At the end of each boom on a carrying exoskeleton, a swivelling tip lets the lifting cord follow the hand. Distances run forward from the boom's front face, along its axis.

- **Bearings in the boom:** one of 15 mm bore from −5 to 0, and one of 10 mm bore from −21.5 to −16.5. The front one's inner ring is 17.9 mm across.
- **Stop:** an M4 screw comes up from below at −10.5 and ends 6.25 mm from the axis. The tip must turn at least 40° each way.
- **Sheave:** 24 mm across, 6.6 mm wide, centred at +18 and 7 mm below the axis. Its 5 mm pin has 20.3 mm between head and clip.
- **Cord:** 2.5 mm; comes along the axis from behind and leaves downward.

A slipping ring in the reel holds shock tension in the cord to 360 N. The tip swings near the wearer's face. It works dry and indoors. 100 a year.

The cord's pull bends the tip with 9.9 N m at the front bearing. The weakest section is the stop's notch between the bearings, where about 6.5 N m acts on a modulus of 180 mm³. That makes 36 MPa, and acetal yields at around 65 MPa. It is light, turns cleanly and is softer than metal beside a face, so I turn the tip from bar, then mill the slot and flats.

Two spigots, 0.03 mm under the bearings' bores, carry it, and a 17.4 mm shoulder bears only on the front inner ring. A flat notch, 3.4 mm below the axis, meets the stop screw at about 45° either way.

The cord enters by a 5 mm bore, which widens to 6.8 mm where the cord climbs to the sheave's top. The head is 30 mm across, tapered at its front end, and flatted to 20 mm for the pin. A 7 mm slot, open below and in front, takes the sheave, with a roof 1 mm above it.

The model, in CadQuery:

```python
"""Tip. x runs forward along the boom's axis, and the boom's front face is at x = 167; z is up."""

import cadquery as cq

SIDES = -1, 1
STOP_SLOT = 4.6
NOSE_ENDS = (97, 167)
NOSE_WALL = 5
SWIVEL_SCREW = 156.5
NOSE_FLOOR = 140
FRONT_BEARING, REAR_BEARING = (15, 17.9, 24), (10, 12.9, 19)  # 6802 and 6800: bore, inner ring, outside
TIP_D = 30
TIP_END = 196
TIP_BORE = 5
TIP_SHEAVE = 185
TIP_DROP = 7
TIP_FLAT = 3.4
TIP_MOUTH, TIP_MOUTH_AT = 6.8, 160.5  # the bore widens where the cord climbs to the sheave
SHEAVE_D = 24
SHEAVE_SLOT = 7
CHEEKS = 20
PIN_D = 5
TIP_ROOF = SHEAVE_D / 2 - TIP_DROP + 1
BEARING_WIDTH = 5


def block(x0, x1, y0, y1, z0, z1):
    return (
        cq.Workplane("XY")
        .box(abs(x1 - x0), abs(y1 - y0), abs(z1 - z0))
        .translate(((x0 + x1) / 2, (y0 + y1) / 2, (z0 + z1) / 2))
    )


REAR_AT = NOSE_FLOOR + NOSE_WALL + 0.5
TIP_START, TIP_STEP, TIP_SLOT = REAR_AT + 0.3, REAR_AT + BEARING_WIDTH + 0.6, TIP_SHEAVE - SHEAVE_D / 2
TIP_NECK, TIP_SPIGOT, TIP_SHOULDER, TIP_BACK = REAR_BEARING[0] - 0.03, FRONT_BEARING[0] - 0.03, FRONT_BEARING[1] - 0.5, NOSE_ENDS[1] + 0.5
# rows of (diameter, place along the axis)
TIP = [(0, TIP_START), (TIP_NECK - 0.8, TIP_START), (TIP_NECK, TIP_START + 0.4), (TIP_NECK, TIP_STEP), (TIP_SPIGOT - 1.4, TIP_STEP), (TIP_SPIGOT, TIP_STEP + 0.7), (TIP_SPIGOT, NOSE_ENDS[1]),
       (TIP_SHOULDER, NOSE_ENDS[1]), (TIP_SHOULDER, TIP_BACK), (TIP_D - 2, TIP_BACK), (TIP_D, TIP_BACK + 1), (TIP_D, TIP_END - 6), (TIP_D - 10, TIP_END), (0, TIP_END)]

tip = (
    cq.Workplane("XY")
    .polyline([(at, d / 2) for d, at in TIP])
    .close()
    .revolve(360, (0, 0, 0), (1, 0, 0))
)
tip = tip.cut(cq.Workplane("YZ", origin=(TIP_START, 0, 0)).circle(TIP_BORE / 2).extrude(TIP_SHEAVE - TIP_START))
tip = tip.cut(cq.Workplane("YZ", origin=(TIP_MOUTH_AT, 0, 0)).circle(TIP_MOUTH / 2).extrude(TIP_END - TIP_MOUTH_AT))
for side in SIDES:
    tip = tip.cut(block(TIP_SLOT + 2, TIP_END, side * CHEEKS / 2, side * TIP_D, -TIP_D, TIP_D))
tip = tip.cut(
    cq.Workplane("XY", origin=(TIP_END, 0, TIP_ROOF))
    .slot2D(2 * (TIP_END - TIP_SLOT) + SHEAVE_SLOT, SHEAVE_SLOT)
    .extrude(-TIP_D)
)
tip = tip.cut(block(SWIVEL_SCREW - STOP_SLOT / 2, SWIVEL_SCREW + STOP_SLOT / 2, -TIP_D, TIP_D, -TIP_D, -TIP_FLAT))  # the stop screw runs here
tip = tip.cut(cq.Workplane("XZ", origin=(TIP_SHEAVE, 0, -TIP_DROP)).circle(PIN_D / 2).extrude(TIP_D, both=True))

result = tip
```
